Please design the lower half of the closed body of a six-rotor farm drone. Datum: body axis, with z = 0 in the plane of the arms.

Six 60 mm arm tubes start at radius 275, every 60° from 0°. A metal sleeve inside each root is 56.6 mm across, with a 65 mm collar from radius 154 to 172. The upper half meets yours at z = 0. A frame ring 356 mm across sits inside at z = -31 to -32.5. The belly is flat at z = -68 and is clamped between two 236 mm discs.

Through the belly pass M4 leg screws at radii 85 and 105, 14.5 mm either side of bearings 30, 150, 210 and 330°; four M4 on a 100 mm square; and four M8 fittings at (±36, ±94). Water must drain at (0, ±28) and (±100, 0).

The metal frame carries the arms; landing puts 700 N through the clamped belly. Expect sun, spray and 40 °C. 200 a year, at low tooling cost.

The frame takes the arm loads, so this is a skin that must keep water out, look clean and close round the arm roots. I form it in ASA, which stands sunlight, with a 1.6 mm wall, then rout the edge and holes and paint it. At 200 a year a forming tool is affordable; an injection mould of this size is not.

The body is widest at the arms' plane, 374 mm, and each socket is cut there along its middle. Nothing is undercut, so the part leaves the tool straight. The sockets match the 60 mm tubes at their mouths and flare to a 46 mm radius at the root, which clears the 65 mm collar. A 20 mm blend into the body avoids a sharp corner where the sheet would thin.

The side bulges out quickly from the flat belly to make room for the 356 mm ring. The belly is flat to radius 120, so both 236 mm discs bear fully and the landing load goes through as clamping pressure. Four 4.5 mm holes drain it.

The model, in build123d:

```python
"""Lower shell."""

import functools
import math
from build123d import *

ARMS = 6
LEG_BEARINGS = (30, 150, 210, 330)
M4_CLEAR = 4.5
M8_CLEAR = 8.4
SHELL_WALL = 1.6
BODY_R, RIM_R, RIM_Z = 187, 175, 50
BELLY_R, BELLY_Z = 120, -68
BULGE = ((155, -62), (179, -38))
BODY_SLOPES = (0, 24, 66, 90, 117, 128)  # of the side at belly, bulge, waist, rim and above it
SOCKET_END, SOCKET_ROOT, SOCKET_ROOT_R, SOCKET_BLEND = 275, 160, 46, 20
SEAM = 0.16
MOUTH_GAP = 0.1
PAYLOAD_SQUARE = 100
BELLY_DRAINS = [(0, -28), (0, 28), (-100, 0), (100, 0)]  # under openings in the upper of the two discs
ARM_D = 60
MOUNT_IN = 80
MOUNT_L = 30
MOUNT_SCREWS = (20, 29)  # along and across the strut
ANTENNA_X = 36
ANTENNA_Y = 94
SOCKET_MOUTH = SOCKET_END - MOUTH_GAP
SIDES = (-1, 1)


def polar(r, bearing, across=0):
    a = math.radians(bearing)
    return (r * math.cos(a) - across * math.sin(a), r * math.sin(a) + across * math.cos(a))


MOUNT_HOLES = [((MOUNT_L + i * MOUNT_SCREWS[0]) / 2, j * MOUNT_SCREWS[1] / 2) for i in SIDES for j in SIDES]
LEG_HOLES = [polar(MOUNT_IN + u, b, v) for b in LEG_BEARINGS for u, v in MOUNT_HOLES]
PAYLOAD_HOLES = [(i * PAYLOAD_SQUARE / 2, j * PAYLOAD_SQUARE / 2) for i in SIDES for j in SIDES]
ANTENNA_HOLES = [(i * ANTENNA_X, ANTENNA_Y) for i in SIDES]
PANEL_HOLES = [(x, -y) for x, y in ANTENNA_HOLES]  # arming button, payload jack
BELLY_HOLES = [(LEG_HOLES + PAYLOAD_HOLES + BELLY_DRAINS, M4_CLEAR), (PANEL_HOLES + ANTENNA_HOLES, M8_CLEAR)]


def holes(*groups):
    """Circles for a sketch, from groups of (places, diameter)."""
    with BuildSketch() as sketch:
        for places, d in groups:
            with Locations(*places):
                Circle(d / 2)
    return sketch.sketch


def inset_line(line, inset, count):
    """The line that runs beside a spline, so far to its left."""
    if not inset:
        return line
    spots = [line @ (k / count) + (line % (k / count)).rotate(Axis.Z, 90) * inset for k in range(count + 1)]
    return Edge.make_spline(spots, [line % 0, line % 1])


def body_section(inset=0):
    """Half of the body's section, from the belly to above the rim."""
    spots = ((BELLY_R, BELLY_Z), *BULGE, (BODY_R, 0), (RIM_R, RIM_Z), (RIM_R - 14, RIM_Z + 22))
    side = inset_line(Edge.make_spline([Vector(p) for p in spots], [Vector(polar(1, a)) for a in BODY_SLOPES]), inset, 24)
    with BuildSketch() as sketch:
        with BuildLine():
            add(side)
            Polyline(side @ 1, (0, (side @ 1).Y), (0, (side @ 0).Y), side @ 0)
        make_face()
    return sketch.sketch


@functools.cache
def hull(inset=0):
    """The body with its six flared sockets, solid; with an inset, the room inside it."""
    with BuildPart() as socket:
        with BuildSketch():
            with BuildLine():
                flare = TangentArc((SOCKET_MOUTH, ARM_D / 2 - inset), (SOCKET_ROOT, SOCKET_ROOT_R - inset), tangent=(-1, 0))
                Polyline(flare @ 1, (SOCKET_ROOT, 0), (SOCKET_MOUTH, 0), flare @ 0)
            make_face()
        revolve(axis=Axis.X)
    with BuildPart() as body:
        with BuildSketch(Plane.XZ):
            add(body_section(inset))
        revolve(axis=Axis.Z)
        with PolarLocations(0, ARMS):
            add(socket.part.rotate(Axis.X, -90))
        roots = [e for e in body.edges().filter_by(GeomType.BSPLINE) if all(abs((e @ t).Z) < SOCKET_ROOT_R for t in (0, 0.5, 1))]
        fillet(roots, SOCKET_BLEND + inset)
        split(bisect_by=Plane.XY.offset(RIM_Z - inset), keep=Keep.BOTTOM)
    return body.part


@functools.cache
def whole_shell():
    return hull() - hull(SHELL_WALL)


with BuildPart() as shell:
    add(whole_shell())
    split(bisect_by=Plane.XY.offset(-SEAM / 2), keep=Keep.BOTTOM)
    with BuildSketch(Plane.XY.offset(BELLY_Z)):
        add(holes(*BELLY_HOLES))
    extrude(amount=SHELL_WALL + 1, both=True, mode=Mode.SUBTRACT)

result = shell.part
```
